If a robot's controls fail, two of its booms could close on each other like scissors. A polyurethane buffer on a link's round hub then has to meet a plate first. This part carries the buffer on the hub.

Interfaces, from the hub's axis:
- the hub is aluminium, 125 mm in diameter;
- two link bars are welded to the hub, with 68 mm between them along the axis, and the part has to stand between them;
- the buffer is 80 mm across, with an M12 stud 20 mm long, and its base must be 90 mm from the axis.

The blow is 1,300 J, taken in 38 mm of the buffer's travel and pointing straight at the axis. It is rare, but nothing may come loose. Buffers are replaced on site. We need 40 a year.

The blow comes straight down on the hub, so the part only has to be a solid pad in compression. If the buffer's force rises evenly, it peaks at 2 x 1,300 / 0.038 = 68 kN. A pad of 80 x 60 mm meets the round buffer over about 4,300 mm², so it sees 16 MPa, which is light work for 6061, and the alloy welds to the hub.

I mill it from plate. The 60 mm width leaves 4 mm to each link bar. The underside is hollowed to a radius 0.2 mm larger than the hub's. Pressed onto the hub for welding, it passes most of the force through contact, and the weld mainly holds the pad in place. Toward the two edges that run along the hub's axis, the underside is flat, and the gap to the round hub opens to about 4 mm, which gives the bead a groove.

In the middle, 27 mm of metal is left under the buffer. The M12 thread goes right through it and takes the whole 20 mm stud. It is cut after welding, so heat can't spoil it.

CAD program (CadQuery, mm):

```python
"""Buffer saddle."""

import cadquery as cq

WELD_PLAY = 0.4
LINK_HUB_D = 125
SADDLE = (80, 60)
SADDLE_TOP = 90

length = SADDLE_TOP - LINK_HUB_D / 2 + 10
hub = cq.Workplane("XY").circle(LINK_HUB_D / 2 + WELD_PLAY / 2).extrude(SADDLE[1] / 2, both=True)

saddle = (
    cq.Workplane("XY")
    .box(length, SADDLE[0], SADDLE[1])
    .translate((SADDLE_TOP - length / 2, 0, 0))
    .cut(hub)
    .faces(">X")
    .workplane(origin=(SADDLE_TOP, 0, 0))
    .hole(12)
)

result = saddle
```
